Where two wrist parts of a bar robot meet, a split PTFE ring, 72.6 mm across outside and 2.9 mm wide, fills the seam and must be held closed and covered against splashes, oil and syrup. From the housing's end face, the housing offers a seat 72.6 mm across and 1.5 mm wide that ends at a shoulder 75 or 76 mm across; on the other side the rim of the turning part, 75 mm across, begins 3 mm away and must not be touched. The cover has to come off by hand for service, over that rim, and 6,000 are used a year.

A clamp or a screwed ring would need room and tools, so the cover is a plain endless band that holds by its own stretch. It is moulded in NBR, which stands oil and sugar.

Its free bore is 71 mm. On the 72.6 mm seat it is stretched by 2.3 %, enough to grip the housing and keep the split ring shut. To come off over the 75 mm rim it stretches by under 6 %, which fingers manage.

The width is 4.2 mm: 1.5 mm lies on the housing and 2.7 mm on the PTFE ring. That leaves 0.3 mm to the turning rim, so the rubber stays clear and only the PTFE can touch the moving part. The band is 2.3 mm thick and fills the step up to the shoulder, standing slightly proud. The section is a plain rectangle, so it cannot be fitted the wrong way round.

CAD program (CadQuery, mm):

```python
"""Small band. Z is the joint's axis, with its zero at the joint's centre: the housing's end face lies at z = -46.5, its shoulder at -45 and the turning rim at -49.5."""

import cadquery as cq

out, front = 52, -46.5
ring, rebate, band_d = 2.5, 1.5, 72.6  # bright ring and band
BAND_T = 1.5
BAND_STRETCH = 1.6

low, high = ring - out + 0.3, front + rebate

result = (
    cq.Workplane("XY")
    .workplane(offset=low)
    .circle(band_d / 2 + BAND_T)
    .circle((band_d - BAND_STRETCH) / 2)
    .extrude(high - low)
)
```
